- Carries one shoulder of a drone's plug-in liquid tank on a frame rail and softens vibration.
- Datum: the aircraft's centre line, at mid-length of the rail.
- Rail: flat aluminium top from 130 to 165 mm out. The pad is glued to it, and the tank only rests on the pad.
- Frame plates, 3 mm thick, cover the rail from 95 mm fore and aft of the datum. The tank must not touch them.
- The tank's flat shoulder lies 7 mm above the rail. Its side wall drops 124 mm out, with a 7 mm radius into the shoulder.
- Full tank: 32.4 kg, shared by two pads. Pull-ups double the load.
- The tank is lifted out and dropped in many times a day.
- Spilt pesticide, sun, up to 40 °C.
- Yearly need: 2,000.

A plain rectangular strip is enough, so I cut it from extruded EPDM, which stands up to water and sun. Oils and solvents in undiluted pesticide swell it, so such spills must be rinsed off at once. A moulded pad would need a tool and gain nothing.

The strip is 7 mm thick to fill the gap between rail and shoulder, which keeps the tank 4 mm above the frame plates. It starts 131 mm out, where the tank's corner radius ends, so a centred tank rests on its flat shoulder alone. If the tank sits 1 mm to one side, the radius presses only 0.07 mm into the pad's edge, which the rubber takes. It ends at 162 mm, 3 mm short of the rail's edge. At 170 mm long it leaves 10 mm to the plate at each end. Glue keeps it on the rail when the tank is lifted out; EPDM takes glue badly, so its underside is roughened and primed first.

Each pad carries 159 N on 31 × 170 mm, or 0.03 MPa, and twice that in a pull-up. Rubber hardly sinks under so little, so the tank keeps its height whether full or empty.

The model, in OpenSCAD:

```openscad
// Tank pad. x runs outward from the aircraft's centre line, y along the rail from its mid-length, and z up from the ground: the rail's top lies at z = 595.

$fn = 96;

ARM_Z = 565;
FRAME_H = 60;
DECK_Z = ARM_Z + FRAME_H / 2;
RAIL_OUT = 165;
TANK_HALF = 124;
TANK_SHOULDER = 602;
TANK_BLEND = 7;
PAD_LENGTH = 170;

module pad() {
    x0 = TANK_HALF + TANK_BLEND;
    x1 = RAIL_OUT - 3;
    translate([x0, -PAD_LENGTH / 2, DECK_Z])
        cube([x1 - x0, PAD_LENGTH, TANK_SHOULDER - DECK_Z]);
}

pad();
```
